Torque leaves the discs of our reducer through eight of these, so we need 4,000 a year.

One end must hold fast in a flange seat of 6.985 mm bore and stands on its floor, which is zero. The seat is 4.3 deep, its mouth chamfered by 0.3. The other end enters a carrier seat of 7.005 mm bore, 2.8 deep, with its floor at 22.5. An M4 screw runs through the middle and clamps the carrier down on all eight ends at once, so their lengths decide whether the carrier stands square.

Between the seats a hardened sleeve with a 7.01 mm bore turns on the pin, in grease. Two discs push on that sleeve, centred at 8 and 16 from zero. Each gives up to 725 N at rated torque and three times that for a moment, though not both fully on the same pin.

A sleeve turns on it under load, so the surface must be hard and ground: 100Cr6, turned from bar and hardened.

The pin is a plain tube, 7 mm outside and 22.5 long. At 7.000 mm it sits 0.015 tight in the flange, slides into the carrier with 0.005 of play, and leaves the sleeve 0.01 to turn. The bore is 4.3 mm, so the M4 screw passes freely.

Strength is checked as if the carrier gave no help. The rear disc pushes 12 mm from the flange seat, and the tube's section modulus is 28.9 mm³. That gives 725 × 12 / 28.9 = 300 MPa at rated torque and 900 at peak, which the hardened steel stands.

The eight pins of one reducer are ground to length together, so the carrier bears evenly. All edges have 0.3 mm chamfers to lead into seats and sleeve.

The part in CadQuery (millimetres):

```python
"""Output pin."""

import cadquery as cq

LEAD_IN = 0.3  # chamfer of the pin's edges, outside and bore
POST_D, POST_BORE_D, POST_Z = 7, 4.3, (8, 30.5)  # POST_Z: floors of the two seats, from the front face of the reducer's housing; the pin itself is drawn from z = 0, the flange seat's floor
POST_L = POST_Z[1] - POST_Z[0]

result = (
    cq.Workplane("XY")
    .circle(POST_D / 2)
    .circle(POST_BORE_D / 2)
    .extrude(POST_L)
    .edges("%CIRCLE")
    .chamfer(LEAD_IN)
)
```
